A quadcopter's short roof stands with its rear edge on the battery deck. Two posts carry it there, directly above two standoffs that already hold the deck from below.

Interfaces on the post's axis, heights from the deck's top face:
- Roof underside at 16.5 mm; the roof is 1.5 mm thick and is held by an M3 x 6 screw from above.
- The deck is 1.5 mm thick, with a 3.2 mm hole.
- Beneath it is a standoff 13 mm long, 5 mm outside, tapped M3 throughout. A screw from below fills its lowest 4.5 mm.
- The deck must be clamped at this point too, and no other hole is available.
- Worst load: 7.8 N sideways at the roof.
- Vibration and crashes; 4,000 needed a year.

Since the deck has only this one hole, the post must do the deck screw's work as well. I give it an M3 stud of its own, 6 mm long, turned in one piece with the body from 7075-T6 aluminium. It passes the deck and engages 4.5 mm in the standoff, which leaves 4 mm to the screw from below.

The body is 5 mm in diameter and 16.5 mm long, and its shoulder clamps the deck. Next to the shoulder the stud is relieved to 2.3 mm over 1.1 mm. The thread can then end cleanly, and the relief stays inside the deck's thickness, so the shoulder seats fully. The stud is set with medium thread locker, since vibration could otherwise unscrew it.

That neck is the weakest section. Even if it took the whole moment alone, 7.8 x 16.5 = 129 N mm gives 108 MPa, about a fifth of yield. The top has an M3 thread 6 mm deep in an 8.5 mm drilling. The post is anodised red.

The part in build123d (millimetres):

```python
"""Roof post."""

import math
from build123d import *

UP = (Align.CENTER, Align.CENTER, Align.MIN)
M3 = 3
M3_CORE = 2.5
BASE_T, PLATE_T = 4, 1.5
FOOT_H = 10
STANDOFF_D, STANDOFF_L, NOSE_POST_L = 5, 13, 35
POST_THREAD, POST_DRILLED, STUD_L = 6, 8.5, 6
STUD_RELIEF_D, STUD_RELIEF_L = 2.3, 1.1
EDGE = 0.3  # lead-in chamfer of turned pieces
BASE_Z = FOOT_H
ARM_TOP = BASE_Z + BASE_T
DECK_Z = ARM_TOP + STANDOFF_L
DECK_TOP = DECK_Z + PLATE_T
ROOF_Z = BASE_Z + NOSE_POST_L
ROOF_POST_L = ROOF_Z - DECK_TOP


def corner_arc(before, corner, after):
    """Start, middle and end of the arc that rounds a corner (x, y, radius)."""
    tip, radius = Vector(corner[:2]), corner[2]
    back, on = ((Vector(other[:2]) - tip).normalized() for other in (before, after))
    if not radius:
        return tip, tip, tip
    half = math.radians(back.get_angle(on)) / 2
    reach = radius / math.tan(half)
    return tip + back * reach, tip + (back + on).normalized() * (radius / math.sin(half) - radius), tip + on * reach


def rounded(corners):
    """A polygon with its own radius at each corner."""
    arcs = [corner_arc(*three) for three in zip(corners[-1:] + corners, corners, corners[1:] + corners[:1])]
    with BuildSketch() as outline:
        with BuildLine():
            for (start, middle, end), (following, _, _) in zip(arcs, arcs[1:] + arcs[:1]):
                if start != end:
                    ThreePointArc(start, middle, end)
                Line(end, following)
        make_face()
    return outline.sketch


def polygon(corners):
    return rounded([(x, y, 0) for x, y in corners])


def turned(profile):
    """A solid of revolution about z, from its (radius, height) corners."""
    section = polygon(profile)
    with BuildPart() as body:
        with BuildSketch(Plane.XZ):
            add(section)
        revolve(axis=Axis.Z)
    return body.part


def post(length):
    with BuildPart() as rod:
        Cylinder(STANDOFF_D / 2, length, align=UP)
        chamfer(rod.edges().filter_by(GeomType.CIRCLE), EDGE)
    return rod.part


def tapped_hole():
    """A blind M3 hole, down from z = 0."""
    point = M3_CORE / 2 / math.tan(math.radians(59))
    return turned([(0, 0), (M3 / 2, 0), (M3 / 2, -POST_THREAD), (M3_CORE / 2, -POST_THREAD), (M3_CORE / 2, -POST_DRILLED), (0, -POST_DRILLED - point)])


rod, hole = post(ROOF_POST_L), tapped_hole()
stud = turned([(0, 0), (0, -STUD_L), (M3 / 2 - 0.4, -STUD_L), (M3 / 2, 0.4 - STUD_L), (M3 / 2, -STUD_RELIEF_L),
               (STUD_RELIEF_D / 2, -STUD_RELIEF_L), (STUD_RELIEF_D / 2, 0)])
with BuildPart() as roof_post:
    add([rod, stud])
    with Locations((0, 0, ROOF_POST_L)):
        add(hole, mode=Mode.SUBTRACT)

result = roof_post.part
```
